A wing rib is needed at the outer end of each aileron. It carries the aileron's servo and supports the place where the fixed skin gives way to a removable tip cover.

Everything is measured aft from the main spar's axis, on the chord line. The wing has a 340 mm chord, is 79 mm thick, and has its nose at -103. Its skin is 0.4 mm, with a second 0.4 mm strip inside round the nose, ahead of -96. The main spar is a 45 mm tube and the rear spar a 20 mm tube at 97. Two 4 mm cables pass near -56.

The aileron hinges at 150, on the servo's output axis. The servo body is 40 × 20 mm and reaches from 120 to 160. Its ear holes are 49 mm apart, at 115.5 and 164.5. It gives 2 N m, 4 at peak, and is replaced from the tip side.

Skin and cover meet over the rib's mid-thickness. 12 a year.

Peak torque over the ear holes is 4/0.049 = 82 N per screw. On 3 mm screws in a 4 mm plate that is 7 MPa, so laser-cut birch plywood will do, and it glues to skin and spars. The 4 mm edge also gives the fixed skin nearly 2 mm to bond to before the cover starts.

The outline is the wing's section inside its skin, set back further round the nose for the second strip. The spar holes are 45.3 and 20.3 mm, for glue. A 40 mm hole at -56 passes the cables, and there is another at 54.

The servo's window is 40.6 × 20.6 mm, with 3.4 mm screw holes beyond its ends. The wing is thin here: at the window's rear corners only about 3 mm of wood is left above and below. The bonded skin has to back it up, so those corners need care until the glue has set.

The part in CadQuery (millimetres):

```python
"""Servo rib."""

import math
import cadquery as cq

BOND = 0.1
TUBE_PLAY = 0.3
WING_ARCS, WING_FLAT, WING_NOSE = [(18, 52), (85, 24), (260, 24.5)], 1, 103
SKIN = 0.4
MAIN_SPAR, REAR_SPAR, REAR_SPAR_U = (45, 1.5), (20, 1), 97  # diameter and wall; u runs aft along the chord
DUCT_U, NOSE_DUCT_U, DUCT_D = 54, -56, 40
RIB_T = 4
AILERON_U = 150
SERVO_L = 40
SERVO_W = 20
SERVO_AX = 10
SERVO_HOLES = (-34.5, 14.5)
M3_CLEAR = 3.4


def polar(r, angle):
    return cq.Vector(r * math.cos(math.radians(angle)), r * math.sin(math.radians(angle)))


def wing_side(wall=0):
    """One side of the section, inside by wall: its nose, three points of each arc, and the heading of the straight."""
    at, heading, arcs = cq.Vector(wall - WING_NOSE, 0), 90, []
    for radius, angle in WING_ARCS:
        centre = at + polar(WING_FLAT, heading) - polar(radius - wall, heading + 90)
        arcs.append([centre + polar(radius - wall, heading + 90 - angle * f) for f in (0, 0.5, 1)])
        at, heading = arcs[-1][2], heading - angle
    return cq.Vector(wall - WING_NOSE, 0), arcs, heading


def wing_tail(wall, half):
    """Where the straight has come down to that half thickness."""
    _, arcs, heading = wing_side(wall)
    return arcs[-1][2] + polar((arcs[-1][2].y - half) / math.sin(math.radians(-heading)), heading)


STRIP_WALLS = (SKIN + BOND / 2, 2 * SKIN + BOND / 2)


def rib_blank():
    """The rib's outline, set further in round the first arc of both sides, with its spar and duct holes."""
    nose, nose_arcs, _ = wing_side(STRIP_WALLS[1] + BOND / 2)
    _, arcs, _ = wing_side(STRIP_WALLS[0])
    end = wing_tail(STRIP_WALLS[0], 1.5)

    side = (
        cq.Workplane("XY")
        .moveTo(nose.x, nose.y)
        .lineTo(nose_arcs[0][0].x, nose_arcs[0][0].y)
        .threePointArc(nose_arcs[0][1], nose_arcs[0][2])
        .lineTo(arcs[0][2].x, arcs[0][2].y)
    )
    for start, middle, stop in arcs[1:]:
        side = side.lineTo(start.x, start.y).threePointArc(middle, stop)

    return (
        side.lineTo(end.x, end.y)
        .lineTo(end.x, 0)
        .mirrorX()
        .extrude(RIB_T)
        .pushPoints([(0, 0)])
        .circle((MAIN_SPAR[0] + TUBE_PLAY) / 2)
        .cutBlind(RIB_T)
        .pushPoints([(REAR_SPAR_U, 0)])
        .circle((REAR_SPAR[0] + TUBE_PLAY) / 2)
        .cutBlind(RIB_T)
        .pushPoints([(DUCT_U, 0), (NOSE_DUCT_U, 0)])
        .circle(DUCT_D / 2)
        .cutBlind(RIB_T)
    )


def servo_seat(body, u, depth, pilot):
    return (
        body.pushPoints([(u + SERVO_AX - SERVO_L / 2, 0)])
        .rect(SERVO_L + 2 * 0.3, SERVO_W + 2 * 0.3)
        .cutBlind(depth)
        .pushPoints([(u + x, 0) for x in SERVO_HOLES])
        .circle(pilot / 2)
        .cutBlind(depth)
    )


result = servo_seat(rib_blank(), AILERON_U, RIB_T, M3_CLEAR)
```
